Behind the moving ankle cage of a knee test rig the laboratory wants a tie point for cable ties and light cord, two a year. It goes on the outside of a vertical plate, 12 mm thick and 60 mm wide. Two M4 screws come through the plate and stand out 8 mm; they lie level, 8 and 22 mm from the plate's centreline. A hand may pull on the tie point with 50 N in any direction, and the cage tilts as it moves. Saline drips on it.

The screws come from behind, so a plain bar tapped in its end is enough. I mill it from 6061-T6, 50 mm long, 26 mm wide and 10 mm thick. Centred on the screws, 15 mm from the plate's middle, that width ends 2 mm inside the plate's edge.

The threads are 10 mm deep, for 8 mm of screw. A 50 N pull up or down at the bar's outer end, 50 mm out, levers over the bar's edge, 5 mm from the screws: 500 N shared by two M4 screws, which is little. The slot is 14 x 8 mm, wide enough for several ties, with 9 mm of metal on each side and 13 mm at the end.

The model, in CadQuery:

```python
"""Lug. x = 0 is the plate's outer face; y = 0 lies midway between the screws, 15 from the plate's centreline."""

import cadquery as cq

PITCH = {4: 0.7}
LUG = (50, 26, 10)
LUG_SCREW = 7
LUG_SLOT = (30, 14, 8)


def tapped(m, depth):
    """Cutter for a blind tapped hole from the origin along +x, with its tap drill's end and point."""
    r = (m - PITCH[m]) / 2
    drilled = depth + 2 * PITCH[m]
    outline = [(0, 0), (0, m / 2), (depth, m / 2), (depth, r), (drilled, r), (drilled + 0.6 * r, 0)]
    return cq.Workplane("XY").polyline(outline).close().revolve(360, (0, 0, 0), (1, 0, 0))


length, w, t = LUG
lug = (
    cq.Workplane("XY")
    .workplane(offset=-t / 2)
    .moveTo(length / 2, 0)
    .rect(length, w)
    .moveTo(LUG_SLOT[0], 0)
    .slot2D(*LUG_SLOT[1:])
    .extrude(t)
)

screw = tapped(4, 10)
for y in (-LUG_SCREW, LUG_SCREW):
    lug = lug.cut(screw.translate((0, y, 0)))

result = lug
```
